A manipulator's column, a steel tube 194 mm across with a 5 mm wall, needs a foot that joins it to a flat base plate. The base plate is 20 mm thick and has a 120 mm opening on the column's axis, which stays open, and six M12 threads evenly spaced on a 245 mm circle. Four bolts with 30 mm washers stand on the same plate at 113 mm each way from the axis, so there is room out to 144 mm from it. The arm above loads the column with 3.0 kN m from any side, about once a minute, indoors. Sixty are needed a year.

The foot has to carry 3.0 kN m from the tube's wall out to six screws. The worst screw pulls 4 x 3.0/(6 x 0.245) = 8.2 kN, at 25.5 mm from the tube. Over that screw's 102 mm share of the tube's edge, a 25 mm plate sees about 20 MPa. S355 plate does that and welds well to the column.

It is laser cut to 280 mm, which leaves 4.8 mm to the base bolts' washers, with a 120 mm bore to match the opening. The 13.5 mm screw holes get 20 mm counterbores, 12.5 mm deep on the mill, so the heads end just below the face and 12.5 mm of steel stays under them. Between counterbore and tube 15.5 mm are free for the weld. Four 6.6 mm holes on a 150 mm circle, inside the tube, hold the blank on the mill.

CAD program (build123d, mm):

```python
"""Foot flange."""

import math
from build123d import *

UP = (0, 0, 1)
DOWN = (0, 0, -1)
CLEAR = {4: 4.5, 5: 5.5, 6: 6.6, 8: 9, 10: 11, 12: 13.5, 16: 17.5}
CAP_HEAD = {4: (7, 3), 5: (8.5, 4), 6: (10, 5), 8: (13, 6), 10: (16, 8), 12: (18, 10)}  # diameter, key
BASE_HOLE = 120
FLANGE_D = 280
FOOT_T = 25
FLANGE_PCD = 245


def polar(r, angle):
    return r * math.cos(math.radians(angle)), r * math.sin(math.radians(angle))


def circle_of(pcd, count, start=0):
    return [polar(pcd / 2, start + k * 360 / count) for k in range(count)]


def rod(d, at, way, length, mode=Mode.ADD):
    with Locations(Plane(at, z_dir=way)):
        Cylinder(d / 2, length, align=(Align.CENTER, Align.CENTER, Align.MIN), mode=mode)


def hole(d, at, way, depth):
    rod(d, at, way, depth, Mode.SUBTRACT)


def holes(d, points, top, depth=None):
    for x, y in points:
        hole(d, (x, y, top), DOWN, depth or top)


def counterbore(d, at, way, length):
    hole(CLEAR[d], at, way, length)
    hole(CAP_HEAD[d][0] + 2, at, way, d + 0.5)


def disc(d, bore, t):
    rod(d, (0, 0, 0), UP, t)
    hole(bore, (0, 0, 0), UP, t)


FLANGE_BOLTS = circle_of(FLANGE_PCD, 6)
TOOLING_HOLES = circle_of(150, 4)  # hold the flange on the mill

with BuildPart() as flange:
    disc(FLANGE_D, BASE_HOLE, FOOT_T)
    holes(CLEAR[6], TOOLING_HOLES, FOOT_T)
    for x, y in FLANGE_BOLTS:
        counterbore(12, (x, y, FOOT_T), DOWN, FOOT_T)

result = flange.part
```
